At each end of a robot elbow's travel, a cast lug on the moving side must land on a fixed post on the aluminium lower arm. The post stands in a round socket 32 mm across and 4 mm deep, with an M10 thread 22 mm deep in its floor, and carries a bonded polyurethane sleeve of 24 mm bore, 32 mm outside and 20 mm length. Measured from the socket's floor, the lug pushes sideways with up to 9.7 kN at 17 mm, and the elbow's casing sweeps past at 28 mm; 1,500 posts a year, in an oily hall.

The post is short and takes a hard sideways push, so it is turned from C45 bar. Only its top is painted. The foot and the core have 0.02 mm of room all round in the socket and the sleeve, less than a coat of paint at about 0.05 mm, and paint under the foot or the bolt's head would creep and slacken the bolt; all these faces are masked and stay bare.

Its 32 mm foot fills the socket and, between the chamfers, bears on the aluminium with 9,700 / (32 × 3) = 101 MPa. The foot is 5 mm thick, so the sleeve sits on a shoulder 1 mm clear of the arm. Above it the core is 24 mm across for the sleeve, and the post ends at 25 mm, 3 mm short of the passing casing.

An M10 × 35 bolt holds it down through a 10.5 mm hole. The bolt's head sinks into a 17 mm counterbore whose floor is at 14 mm, so nothing stands above the post and 21 mm of thread engages.

The core is most stressed just above the foot: 9.7 kN × 12 mm on a 24 mm section with a 10.5 mm hole gives about 90 MPa, which C45 bears easily.

The model, in CadQuery:

```python
"""J3 stop post."""

import cadquery as cq

PLAY = 0.04
STOP_SLEEVE = (24, 32, 20)
J3_SLEEVE_AT, J3_STOP_SEAT = 5, 14

result = (
    cq.Workplane("XY")
    .circle((STOP_SLEEVE[1] - PLAY) / 2)
    .extrude(J3_SLEEVE_AT)
    .faces("<Z")
    .edges()
    .chamfer(0.5)
    .faces(">Z")
    .workplane()
    .circle((STOP_SLEEVE[0] - PLAY) / 2)
    .extrude(STOP_SLEEVE[2])
    .faces(">Z")
    .edges()
    .chamfer(1)
    .faces(">Z")
    .workplane()
    .cboreHole(10.5, 17, J3_SLEEVE_AT + STOP_SLEEVE[2] - J3_STOP_SEAT)
)
```
